This shaft joins the flywheel and the belt pulley of our ironworker and drives the first gear. It turns at 750 rpm. We make 200 a year.

Distances run from the middle between the frame plates.

- Ball bearings 50 × 110 × 27: front 29 to 56, held endways by the frame; rear 28 to 55, free to float. A loose sleeve fills the space between their inner rings.
- Front cover: bore 59, out to 68.
- Gear: in front, 82 to 132; 86 teeth, module 4, profile shift −0.4, axis 204 mm away.
- Flywheel hub: in front, 152 to 247.
- Pulley hub: behind, 188 to 303, with a loose spacer of 49.7 bore between it and the rear bearing.

Both hubs have 45 mm bores and keyways for 14 × 9 keys, 90 long. They must come off for service.

The largest cut takes 17 kN m at the slow shaft. Through 4.6:1 and 5.375:1 that is 688 N m here.

An axis distance of 204 mm leaves 16 teeth for the pinion. Their roots are 57.2 mm across, so a separate pinion on a 50 mm shaft would have 3.6 mm of wall and no room for a key. The teeth are therefore cut into the shaft. They are 58 mm wide, 4 more than the gear at each side, with a shift of +0.4 to match it.

The shaft is turned from 42CrMo4 and hobbed. The teeth are induction hardened and the seats ground. A 57 mm collar beside the teeth lies just below their roots and lets the hob run out.

The teeth push with 688 / 0.032 / cos 20° = 22.9 kN, 51 mm in front of the bearing's shoulder. That bends the 50 mm section there with about 95 N/mm², so its corner has R1.

The same shoulder locates everything behind it: bearings, sleeve, spacer and pulley. Each shaft end stops 1 mm inside its hub, so a washer on two M10 bolts clamps the hub.

The model, in build123d:

```python
"""Flywheel shaft, drawn along z: z = 0 is the middle between the frame plates, +z points to the front.
Sizes named _Y are counted outward from that middle, to the front or to the rear."""

import math
from build123d import *

def polar(radius, angle, about=(0, 0)):
    return about[0] + radius * math.cos(math.radians(angle)), about[1] + radius * math.sin(math.radians(angle))


PITCH = {4: 0.7, 5: 0.8, 6: 1, 8: 1.25, 10: 1.5, 12: 1.75, 16: 2, 20: 2.5, 24: 3, 27: 2, 36: 2, 50: 1.5}
KEY = {28: (8, 7, 4, 3.3), 45: (14, 9, 5.5, 3.8)}  # DIN 6885 by shaft: b, h, t1, t2
TAP_DEPTH = {5: 10, 6: 12, 8: 18, 10: 20, 12: 24, 16: 30, 27: 34}  # of blind threads
CENTRE_D = 8
UNDERCUT = (0.3, 3)
INNER = 26  # half the gap between the plates
FIRST_MODULE = 4
FIRST_PINION = 16
FIRST_SHIFT = 0.4
BACKLASH, HOB_TIP = 0.04, 0.15  # modules: off each wheel's teeth; the radius that forms the roots
FLY_BEARING = (50, 110, 27)
FRONT_SEAT_Y = 29
REAR_SEAT_Y = 28
FLY_JOURNAL_Y = (FRONT_SEAT_Y + FLY_BEARING[2], REAR_SEAT_Y + FLY_BEARING[2])
FLY_COLLAR_D = 58
FLY_SEAT_D = 45
SPACER_SEAT_D = 49.5
SEAT_FILLET = 1
JOURNAL_GRIP = 0.01
HUB_PLAY = 0.02
FIRST_PINION_Y = (78, 136)
FLYWHEEL_HUB_Y = (152, 247)
PULLEY_HUB_Y = (188, 303)
END_BOLTS = [(0, -13), (0, 13)]
WHEEL_KEY_L = 90


def tangent_angle(a, b):
    """Outward direction of the straight that runs anticlockwise from circle a to circle b."""
    return math.degrees(math.atan2(b[1] - a[1], b[0] - a[0]) - math.acos((a[2] - b[2]) / math.dist(a[:2], b[:2])))


UP = (0, 0, 1)
DOWN = (0, 0, -1)
ON_FLOOR = (Align.CENTER, Align.CENTER, Align.MIN)
CUT = Mode.SUBTRACT


def outline(points):
    """A face through corners (x, y) or (x, y, radius)."""
    corners = [p[:2] for p in points]
    if sum(a[0] * b[1] - a[1] * b[0] for a, b in zip(corners, corners[1:] + corners[:1])) < 0:
        corners.reverse()
    with BuildSketch() as sketch:
        Polygon(*corners, align=None)
        for x, y, radius in (p for p in points if len(p) == 3):
            fillet(sketch.vertices().sort_by_distance((x, y, 0))[0], radius)
    return sketch.sketch


def wrap(circles, grow=0):
    """The face inside a band laid round circles (x, y, radius), which are listed anticlockwise."""
    leaves = [tangent_angle(a, b) for a, b in zip(circles, circles[1:] + circles[:1])]
    with BuildSketch() as sketch:
        with BuildLine():
            for k, (circle, following) in enumerate(zip(circles, circles[1:] + circles[:1])):
                arc = (leaves[k] - leaves[k - 1]) % 360
                ThreePointArc(*[polar(circle[2] + grow, leaves[k - 1] + arc * share, circle) for share in (0, 0.5, 1)])
                Line(polar(circle[2] + grow, leaves[k], circle), polar(following[2] + grow, leaves[k], following))
        make_face()
    return sketch.sketch


def slot(a, b, width):
    return wrap([(*a, width / 2), (*b, width / 2)])


def gear_outline(module, teeth, shift=0):
    """Involute teeth of 20 degrees with hobbed roots, the first on +x."""
    pressure, pitch, corner = math.radians(20), module * teeth / 2, HOB_TIP * module
    base, tip, root = pitch * math.cos(pressure), pitch + module * (1 + shift), pitch - module * (1.25 - shift)
    at_pitch, sunk = (math.pi / 2 + 2 * shift * math.tan(pressure) - BACKLASH) / teeth, pitch - root - corner

    def on_root(slope):
        rolled = sunk / math.tan(slope)
        across, out = rolled + corner * math.cos(slope), root + corner * (1 - math.sin(slope))
        return math.hypot(across, out), at_pitch + (sunk * math.tan(pressure) + corner / math.cos(pressure) + rolled) / pitch - math.atan(across / out)

    def on_involute(radius):
        roll = math.acos(base / radius)
        return radius, at_pitch + math.tan(pressure) - pressure - math.tan(roll) + roll

    start = on_root(pressure)[0]
    flank = [on_root(math.radians(slope)) for slope in (90, 60, 42, 30)] + [on_involute(start + (tip - start) * k / 4) for k in range(5)]
    foot, land = math.degrees(flank[0][1]), math.degrees(flank[-1][1])
    edges = []
    for middle in (360 * k / teeth for k in range(teeth)):
        edges += [Edge.make_spline([Vector(polar(r, middle + side * math.degrees(half))) for r, half in flank]) for side in (-1, 1)]
        edges.append(Edge.make_three_point_arc(*[polar(tip, middle + side * land) for side in (-1, 0, 1)]))
        edges.append(Edge.make_three_point_arc(*[polar(root, middle + angle) for angle in (foot, 180 / teeth, 360 / teeth - foot)]))
    return Face(Wire(edges))


def layer(face, z0, z1, mode=Mode.ADD, plane=Plane.XY):
    """Extrudes a face from z0 to z1 above a plane."""
    extrude(face.moved(plane.offset(z0).location), amount=z1 - z0, dir=plane.z_dir, mode=mode)


def turned(profile, mode=Mode.ADD, at=Location()):
    """Revolves a profile of (radius, z) or (radius, z, fillet) about z."""
    revolve(outline(profile).moved(at * Plane.XZ.location), Axis.Z.located(at), mode=mode)


def at_level(points, z):
    return [(x, y, z) for x, y in points]


def drill(mouths, way, diameter, depth):
    with Locations(*[Plane(mouth, z_dir=way) for mouth in mouths]):
        Cylinder(diameter / 2, depth, align=ON_FLOOR, mode=CUT)


def tap(mouths, way, size):
    """Blind threads, with the tap drill three pitches deeper."""
    drill(mouths, way, size, TAP_DEPTH[size])
    drill(mouths, way, round(size - PITCH[size], 1), TAP_DEPTH[size] + 3 * PITCH[size])


def cone(mouths, way, diameter, end, depth):
    with Locations(*[Plane(mouth, z_dir=way) for mouth in mouths]):
        Cone(diameter / 2, end / 2, depth, align=ON_FLOOR, mode=CUT)


def centre_hole(mouth, way):
    cone([mouth], way, CENTRE_D, 0.1, (CENTRE_D - 0.1) / 2 * math.sqrt(3))


def shaft_keyway(diameter, z0, z1):
    width, _, depth, _ = KEY[diameter]
    layer(slot((0, z0), (0, z1), width), diameter / 2 - depth, diameter, CUT, Plane.YZ)


def undercut(radius, shoulder, way):
    """Run-out for the grinding wheel on the seat that leaves a shoulder this way."""
    depth, width = UNDERCUT
    turned([(radius - depth, shoulder), (radius + 1, shoulder), (radius + 1, shoulder + way * width), (radius - depth, shoulder + way * width)], CUT)


def shaft_end(z, way):
    """Centre hole and the two threads for the end washer."""
    centre_hole((0, 0, z), way)
    tap(at_level(END_BOLTS, z), way, 10)


journal, collar, seat, neck = (FLY_BEARING[0] + JOURNAL_GRIP) / 2, (FLY_COLLAR_D - 1) / 2, (FLY_SEAT_D - HUB_PLAY) / 2, SPACER_SEAT_D / 2
tail, nose, (shoulder, back) = 1 - PULLEY_HUB_Y[1], FLYWHEEL_HUB_Y[1] - 1, FLY_JOURNAL_Y
with BuildPart() as shaft:
    turned([(0, tail), (seat - 1, tail), (seat, tail + 1), (seat, 1 - PULLEY_HUB_Y[0]), (neck, 5 - PULLEY_HUB_Y[0]), (neck, -back), (journal, 1 - back),
            (journal, -INNER), (neck, -INNER), (neck, INNER), (journal, INNER),  # relieved between the bearings
            (journal, shoulder, SEAT_FILLET), (collar, shoulder), (collar, FLYWHEEL_HUB_Y[0]), (seat, FLYWHEEL_HUB_Y[0]), (seat, nose - 1), (seat - 1, nose), (0, nose)])
    undercut(seat, FLYWHEEL_HUB_Y[0], 1)
    layer(gear_outline(FIRST_MODULE, FIRST_PINION, FIRST_SHIFT), *FIRST_PINION_Y)
    shaft_keyway(FLY_SEAT_D, tail, WHEEL_KEY_L - PULLEY_HUB_Y[1])
    shaft_keyway(FLY_SEAT_D, FLYWHEEL_HUB_Y[1] - WHEEL_KEY_L, nose)
    shaft_end(tail, UP)
    shaft_end(nose, DOWN)

result = shaft.part
```
